A short link is wanted between two swinging plates in the tail gear of a toy plow.

Each plate is 1.5 mm thick and has a 1.9 mm hole. Measured from the rear hole, the front one is 25.1 mm ahead and at practically the same height. The plates lie in parallel planes, with 2.8 mm between their facing sides; the front plate is the one nearer the plow's middle. They swing by 22° and 26°, and the link must turn freely in both.

A beam's top edge runs 3.3 mm below the rear hole, just outside the rear plate, so nothing may hang down there.

The link mostly pushes, with up to 30 N, and pulls when the plow is lowered. It must not come out when a child shakes the toy. Sand and enamel get everywhere. 50,000 a year.

A Z-shaped wire needs no pins or clips. It runs midway between the two planes, with 0.6 mm to each plate. At each end it turns through the hole, and behind the plate it is bent over again, pointing away from the other end, so it can't shake out. The rear tail points straight back and clears the beam's edge by 2.5 mm.

The wire is C10C, 1.6 mm thick, which leaves 0.3 mm of play in the holes for enamel and sand. All bends have a radius of 1.6 mm on the centre line; the soft wire stands that.

The push acts 2.15 mm off the wire's line at each end, so bending there is 30 x 2.15 / 0.40 = 160 MPa. That, not buckling, is the highest load on so short a link.

It goes in with straight ends, which are bent over once both are through.

The model, in FreeCAD:

```python
"""Lower rod.

The origin is on the rear hole's axis, midway between the plates. X runs to the front hole, Y up, and Z across, toward the plow's middle.
ROCKER_PIVOT and TAIL_PIVOT are where the front and the rear plate turn, forward and up from one of the plow's axles.
"""

from math import cos, radians, sin
import FreeCAD as App
import Part
from FreeCAD import Vector

WIRE = 1.6
ROCKER_PIVOT = Vector(-43.5, 20.5, 0)
ROCKER_ANGLE = 78
ROCKER_FOOT = 11
JOGGLE = 4.3  # from the wire's middle line to the line of each tail
TAIL_PIVOT, RAKE, TAIL_EYE = Vector(-67.5, -3.5, 0), 4, Vector(-2.5, 13, 0)


def polar(length, angle):
    return Vector(length * cos(radians(angle)), length * sin(radians(angle)), 0)


LOWER_EYE = ROCKER_PIVOT - polar(ROCKER_FOOT, ROCKER_ANGLE)
BRACKET_EYE = TAIL_PIVOT + polar(TAIL_EYE.x, RAKE) + polar(TAIL_EYE.y, RAKE + 90)
LOWER_SPAN = (LOWER_EYE - BRACKET_EYE).Length

d = WIRE
radius = WIRE
inset = radius * (1 - cos(radians(45)))  # from a corner to its arc's middle, along X and along Z


def line(x1, z1, x2, z2):
    return Part.LineSegment(Vector(x1, 0, z1), Vector(x2, 0, z2)).toShape()


def arc(x1, z1, x2, z2, x3, z3):
    return Part.Arc(Vector(x1, 0, z1), Vector(x2, 0, z2), Vector(x3, 0, z3)).toShape()


# Straight lines, with an arc at each corner.
path = Part.Wire([
    line(-5, -JOGGLE, -radius, -JOGGLE),
    arc(-radius, -JOGGLE, -inset, -JOGGLE + inset, 0, -JOGGLE + radius),
    line(0, -JOGGLE + radius, 0, -radius),
    arc(0, -radius, inset, -inset, radius, 0),
    line(radius, 0, LOWER_SPAN - radius, 0),
    arc(LOWER_SPAN - radius, 0, LOWER_SPAN - inset, inset, LOWER_SPAN, radius),
    line(LOWER_SPAN, radius, LOWER_SPAN, JOGGLE - radius),
    arc(LOWER_SPAN, JOGGLE - radius, LOWER_SPAN + inset, JOGGLE - inset, LOWER_SPAN + radius, JOGGLE),
    line(LOWER_SPAN + radius, JOGGLE, LOWER_SPAN + 6.5, JOGGLE),
])

profile = Part.Wire([Part.Circle(Vector(-5, 0, -JOGGLE), Vector(1, 0, 0), d / 2).toShape()])
result = path.makePipeShell([profile], True, False)
Part.show(result)
```
